- Floor of an incubator's chamber, 400 mm wide, 320 high and 250 deep inside. The ceiling has the same job, so 6,000 a year are needed.
- Datum: the centre of the face toward the chamber.
- The side walls' inner faces are at ±200 mm, and their edges 13 mm from the datum face.
- The back sheet is 402 x 322 mm with 13 mm corners. In front, the walls pass through a matching cut-out and stand 5 mm out of it.
- Outside, a flat heat plate of 340 x 230 mm with a 400 W heater is clamped to four weld studs, at ±50 mm across and ±55 mm in depth. Together they weigh about 1.4 kg.
- The top shelf's deck is 66 mm below the ceiling and needs 50 mm free. No shelf rests on this part.
- Air up to 80 °C; spills are wiped up with water or ethanol.

Spills collect on the floor, so its corners must be easy to wipe. The sheet turns up at both sides with a 12 mm radius and ends 13 mm high. The weld to the side wall thus lies on a flat, above a shallow puddle.

Stainless 304 stands water and ethanol, and 1 mm keeps it light. A flat sheet this wide would be limp, so ten ribs, 42 mm wide, are pressed in with one small tool. They take 8 mm of the 66 over the top shelf and leave 58. Their flanks slope at 45 degrees, which wipes clean and stretches the metal little: 2 x 8 x (1.41 - 1) = 6.6 mm over 42, or 16%, where 304 can take 40%.

At 80 mm pitch, the ribs leave flats 38 mm wide, where the heat plate touches and the studs are welded.

The part is symmetrical, so it is turned over to make the ceiling.

The model, in FreeCAD:

```python
"""Chamber floor. Turned over, it is the ceiling."""

import math

import FreeCAD as App
import Part
from FreeCAD import Vector

SKIN = 1
ROOM_W = 400
ROOM_D = 250
ROOM_R = 12
RIM = 5
WALL_D = ROOM_D + RIM
UPSTAND = 13
RIB_PITCH, RIB_W, RIB_L, RIB_H, RIB_Y = 80, 42, 100, 8, 58
Y = Vector(0, 1, 0)
Z = Vector(0, 0, 1)


def section(y, points, t, radius):
    """The cut through a sheet whose middle runs through points."""
    points = [Vector(px, y, pz) for px, pz in points]
    # points and directions along the middle: ends, and start, middle and end of each bend
    path = [(points[0], (points[1] - points[0]).normalize())]
    for a, b, c in zip(points, points[1:], points[2:]):
        u, v = (b - a).normalize(), (c - b).normalize()
        half = u.getAngle(v) / 2
        inward = (v - u).normalize()
        setback = radius * math.tan(half)
        path += [
            (b - u * setback, u),
            (b + inward * (radius / math.cos(half) - radius), (u + v).normalize()),
            (b + v * setback, v),
        ]
    path.append((points[-1], (points[-1] - points[-2]).normalize()))

    # out along one side and back along the other
    out, back = [[p + Vector(-d.z, 0, d.x) * s for p, d in path] for s in (t / 2, -t / 2)]
    back.reverse()
    edges = []
    for side, following in ((out, back), (back, out)):
        for i in range(0, len(side) - 1, 3):
            edges.append(Part.LineSegment(side[i], side[i + 1]).toShape())
            if i + 3 < len(side):
                edges.append(Part.Arc(side[i + 1], side[i + 2], side[i + 3]).toShape())
        edges.append(Part.LineSegment(side[-1], following[0]).toShape())
    return Part.Face(Part.Wire(edges))


def rib():
    """One drawn rib, with flanks at 45 degrees; the chamber's face is z = 0."""
    root, mid = RIB_W / 2 - 0.2, -SKIN / 2
    y = (RIB_W - RIB_L) / 2
    cut = section(y, [(0, mid + RIB_H), (root - RIB_H, mid + RIB_H), (root, mid), (RIB_W / 2 + 3, mid)], SKIN, 3)
    flank = cut.extrude(Y * (RIB_L - RIB_W))
    end = cut.revolve(Vector(0, y, 0), -Z, 180)
    piece = flank.fuse(end)
    return piece.fuse(piece.rotated(Vector(0, 0, 0), Z, 180)).removeSplitter()


def slot(length, width):
    """A slot along y, through the skin."""
    r, straight = width / 2, length - width
    box = Part.makeBox(width, straight, SKIN, Vector(-r, -straight / 2, -SKIN))
    ends = [Part.makeCylinder(r, SKIN, Vector(0, y, -SKIN)) for y in (-straight / 2, straight / 2)]
    return box.multiFuse(ends).removeSplitter()


def ribbed(blank, rows):
    places = [Vector((i - (rows - 1) / 2) * RIB_PITCH, y, 0) for i in range(rows) for y in (-RIB_Y, RIB_Y)]
    opening = slot(RIB_L + 4, RIB_W + 4)
    shape = rib()
    wall = blank.cut([opening.translated(p) for p in places])
    return wall.multiFuse([shape.translated(p) for p in places]).removeSplitter()


x, z = (ROOM_W + SKIN) / 2, -SKIN / 2
channel = section(-WALL_D / 2, [(-x, UPSTAND), (-x, z), (x, z), (x, UPSTAND)], SKIN, ROOM_R + SKIN / 2).extrude(Y * WALL_D)

result = ribbed(channel, 5)
Part.show(result)
```
